A blade clamp on a lathe tool holder is worked by one screw, turned from the rear with a 4 mm hexagon key. It must pull a wedge into its pocket and push it out again. All positions lie on the screw's axis, from the pocket's mouth.

Requirements:
- Holder: plain bore of 8.5 from the pocket's end at 42 to 60.5, then a left-hand M9 x 0.5 thread to 84.5, open to the rear. The screw goes in from there.
- Wedge: 19 long, tapped M8 x 1 right hand right through. Its front lies 22 inside the mouth when empty and 4.4 inside on the largest blade. It must also come out until its rear is clear of the mouth, still held by the screw, which then stops.
- On the largest blade the screw may stand at most 3 mm out of the mouth.
- Key torque up to 8 N m; pull up to 5.9 kN.
- Chips collect in the key's socket.
- 3,000 a year.

Opposite threads make the two movements add: clockwise, the screw backs out 0.5 mm a turn and draws the wedge 1 mm further along itself.

It is 82 long. With the wedge fully home the tip lies 4.3 inside the mouth, and the wedge's rear is 37 mm along the screw, so the M8 thread runs for 40. On the largest blade the tip stands about 1.6 out. A plain 8 mm shank follows, which passes the 8.5 bore and gives the threading tool its run-out. The M9 thread fills the last 12 mm. Running forward, it meets the end of the holder's thread and stops the screw with nearly 9 mm still in the wedge.

At 5.9 kN the M8 core of 36 mm² sees 165 MPa, so 42CrMo4, turned from rod and hardened, has ample reserve. The socket is 4.05 across flats and 6 deep, broached in a hole drilled 7.5 deep, which leaves room for chips below the key.

CAD program (CadQuery, mm):

```python
"""Draw screw. z runs from its tip to the key's end; with the wedge fully home, z = 0 lies 4.3 inside the pocket's mouth."""

from math import cos, radians, tan
import cadquery as cq

SCREW_D = 8
SCREW_L = 82
SCREW_CHAMFER = 0.75
REAR_D = 9
REAR_L = 12
KEY_AF, KEY_DEPTH = 4.05, 6  # socket for a 4 mm ISO 2936 key
PILOT_D, PILOT_DEPTH, MOUTH_D = 4.1, 7.5, 5  # chip room and lead-in of the socket
DRILL_POINT = 140
SHANK_L = SCREW_L - REAR_L

step = (REAR_D - SCREW_D) / 2
screw = (
    cq.Workplane("XZ")
    .polyline([
        (0, 0),
        (SCREW_D / 2, 0),
        (SCREW_D / 2, SHANK_L),
        (REAR_D / 2, SHANK_L + step),
        (REAR_D / 2, SCREW_L),
        (0, SCREW_L),
    ])
    .close()
    .revolve(360, (0, 0, 0), (0, 1, 0))
    .faces("<Z or >Z")
    .edges()
    .chamfer(SCREW_CHAMFER)
)

# The hole that the socket is broached from
taper = (MOUTH_D - PILOT_D) / 2 / tan(radians(30))
point = PILOT_D / 2 / tan(radians(DRILL_POINT / 2))
pilot = (
    cq.Workplane("XZ", origin=(0, 0, SCREW_L))
    .polyline([
        (0, 0),
        (MOUTH_D / 2, 0),
        (PILOT_D / 2, -taper),
        (PILOT_D / 2, -PILOT_DEPTH),
        (0, -PILOT_DEPTH - point),
    ])
    .close()
    .revolve(360, (0, 0, 0), (0, 1, 0))
)

socket = (
    cq.Workplane("XY", origin=(0, 0, SCREW_L))
    .polygon(6, KEY_AF / cos(radians(30)))
    .extrude(-KEY_DEPTH)
)

result = screw.cut(pilot).cut(socket)
```
